This plate closes the rear of an air cylinder for life and stops its piston. Take the plate's outer face as zero and measure inward.

The body gives a 27 mm seat that ends in a shoulder at 1.4 mm. Next comes a 25.3 mm bore, 1.3 mm long, for a 23 x 1 mm O-ring that must stay on the plate while it goes in. Beyond that is the 25 mm cylinder bore. Outside, a lip of the body reaches in to 25.4 mm, and its underside slopes 30 degrees.

The piston's 17 mm boss must stop at 4 mm. Air enters through a 2 mm hole in the bore wall, centred at 4.1 mm, and needs a free way in.

Pressure reaches 1 MPa, with a proof of 1.5 MPa. The piston strikes with an estimated 2.9 kN. We need 20,000 a year.

At 20,000 a year a closed die pays, so a slug of 5052-H32 wire is flattened and coined to shape, with no turning.

The rim is 26.85 mm across, which leaves 0.15 mm in the seat for the coined edge and the coatings. Its 30 degree bevel matches the lip, so the lip can be thickest at its root, where the piston's blow loads it.

A 23.7 mm spigot stretches the O-ring by 3%, enough to keep it on during assembly. In the 25.3 mm bore this leaves 0.8 mm for the 1 mm cord, a 20% squeeze.

The 18 mm pad stands 4 mm from the outer face and backs the whole 17 mm boss. Its side slopes away at 45 degrees, which leaves room for air from the port. The outside is dished round a low crown, which leaves at least 2.8 mm of plate behind the pad.

The model, in FreeCAD:

```python
"""Rear plate."""

import math
import FreeCAD as App
import Part
from FreeCAD import Vector

SWAGE_LIP_D = 25.4
DISH_D = 24.4
DISH_VALLEY_D = 15
DISH_DEPTH = 1.2
DISH_CROWN_D = 12
DISH_CROWN_DEPTH = 0.4
DISH_BLEND = 1.5
SEAT_D = 27  # the body's seat for the plate
PLATE_PLAY = 0.15  # room for the coined rim and both coats
PLATE_RIM = 1.4
PLATE_BEVEL = 30  # degrees from the face, under the lip
PLATE_BEVEL_R = 0.6
PLATE_THICK = 4  # over the pad that takes the piston's knock
PLATE_PAD_D = 18
PLATE_SPIGOT_D = 23.7  # stretches the gasket by 3%, which keeps it on while the plate goes in
PLATE_EDGE_R = 0.2
GLAND_WIDTH = 1.3  # for the small cord
PLATE_D = SEAT_D - PLATE_PLAY
PLATE_STEP = PLATE_RIM + GLAND_WIDTH
BEVEL_SLOPE = math.tan(math.radians(PLATE_BEVEL))


def rounded_face(corners):
    """Closed profile in the XZ plane from (x, z, corner radius); radius 0 stays sharp."""
    points = [Vector(x, 0, z) for x, z, _ in corners]
    starts, ends, arcs = [], [], []
    for i, (_, _, radius) in enumerate(corners):
        p = points[i]
        if radius == 0:
            starts.append(p)
            ends.append(p)
            arcs.append(None)
            continue
        back = (points[i - 1] - p).normalize()
        ahead = (points[(i + 1) % len(points)] - p).normalize()
        half = back.getAngle(ahead) / 2
        reach = radius / math.tan(half)
        start = p + back * reach
        end = p + ahead * reach
        middle = p + (back + ahead).normalize() * (radius / math.sin(half) - radius)
        starts.append(start)
        ends.append(end)
        arcs.append(Part.Arc(start, middle, end).toShape())

    edges = []
    for i, arc in enumerate(arcs):
        edges.append(Part.LineSegment(ends[i - 1], starts[i]).toShape())
        if arc:
            edges.append(arc)
    return Part.Face(Part.Wire(edges))


def plate_section():
    """Dished outside, with a low crown in the middle; the pad inside stops the piston."""
    return rounded_face([
        (0, DISH_CROWN_DEPTH, 0),
        (DISH_CROWN_D / 2, DISH_CROWN_DEPTH, DISH_BLEND),
        (DISH_VALLEY_D / 2, DISH_DEPTH, DISH_BLEND),
        (DISH_D / 2, 0, DISH_BLEND),
        (SWAGE_LIP_D / 2, 0, 0),
        (PLATE_D / 2, (PLATE_D - SWAGE_LIP_D) / 2 * BEVEL_SLOPE, PLATE_BEVEL_R),
        (PLATE_D / 2, PLATE_RIM, PLATE_EDGE_R),
        (PLATE_SPIGOT_D / 2, PLATE_RIM, PLATE_EDGE_R),
        (PLATE_SPIGOT_D / 2, PLATE_STEP, PLATE_EDGE_R),
        (PLATE_PAD_D / 2 + PLATE_THICK - PLATE_STEP, PLATE_STEP, PLATE_EDGE_R),
        (PLATE_PAD_D / 2, PLATE_THICK, PLATE_EDGE_R),
        (0, PLATE_THICK, 0),
    ])


plate = plate_section().revolve(Vector(0, 0, 0), Vector(0, 0, 1), 360)

result = plate
Part.show(result)
```
